Two screws at each end hold a servo down on the floor of its plastic mount, and something beneath the floor must take their threads. The screws are 2.6 mm thread-forming ones, 8 mm apart, and their tips stand 6.65 mm below the floor's underside. The space is narrow: from the screws' centreline the servo's case is 3.3 mm away on one side and, at the motor's end, the mount's post 3.05 mm on the other. At the horn's end that other side is open. The pushrod's pull adds about 10 N to each screw, with constant vibration, and owners take the servo out for repairs. Each servo has two such places, so 60,000 a year.

Four loose nuts under a floor are easy to drop, so one piece serves both screws of an end, and once both have caught, neither screw can turn it. Until then case and post stop it at the motor's end; at the horn's end a finger must hold it while the first screw goes in. It is a strap 5.7 mm wide with round ends, which clears case and post by 0.2 mm or more.

The load of 10 N a screw is small. What matters is that the thread survives vibration and repeated removal. Unfilled PA6 suits that: it gives as the screw forms its thread and grips it afterwards, where a glass-filled grade would be more likely to crack.

Length of thread is cheap in a moulding, so two bosses reach 7 mm down and cover the whole screw to its tip. Each has a 2.05 mm pilot with a lead-in at the top and at least 1.6 mm of wall. Between the bosses the strap is only 1.6 mm thick. The mould parts at the bearing face, and the pilots are cored from there.

CAD program (FreeCAD, mm):

```python
"""Nut plate. A strap with two screw bosses, hanging from the face that bears on the mount."""

import FreeCAD as App
import Part
from FreeCAD import Vector

PLAY = 0.05  # at its top a boss stands twice this inside the strap's edge
GAP = 0.2  # at its foot a boss stands this far inside the strap's edge
LEAD_IN = 0.3
LUG_PITCH_Y = 8
SCREW_PILOT = 2.05
NUT_PLATE_W, NUT_PLATE_T, NUT_PLATE_H = 5.7, 1.6, 7

r = NUT_PLATE_W / 2
y = LUG_PITCH_Y / 2
outline = Part.Wire([
    Part.LineSegment(Vector(r, -y, 0), Vector(r, y, 0)).toShape(),
    Part.Arc(Vector(r, y, 0), Vector(0, y + r, 0), Vector(-r, y, 0)).toShape(),
    Part.LineSegment(Vector(-r, y, 0), Vector(-r, -y, 0)).toShape(),
    Part.Arc(Vector(-r, -y, 0), Vector(0, -y - r, 0), Vector(r, -y, 0)).toShape(),
])
plate = Part.Face(outline).extrude(Vector(0, 0, -NUT_PLATE_T))

bosses = []
holes = []
for lug_y in (-y, y):
    foot = Vector(0, lug_y, -NUT_PLATE_H)
    bosses.append(Part.makeCone(r - GAP, r - 2 * PLAY, NUT_PLATE_H, foot))
    holes.append(Part.makeCylinder(SCREW_PILOT / 2, NUT_PLATE_H, foot))
    holes.append(Part.makeCone(SCREW_PILOT / 2, SCREW_PILOT / 2 + LEAD_IN, LEAD_IN, Vector(0, lug_y, -LEAD_IN)))

plate = plate.multiFuse(bosses).removeSplitter()
for hole in holes:
    plate = plate.cut(hole)

result = plate
Part.show(result)
```
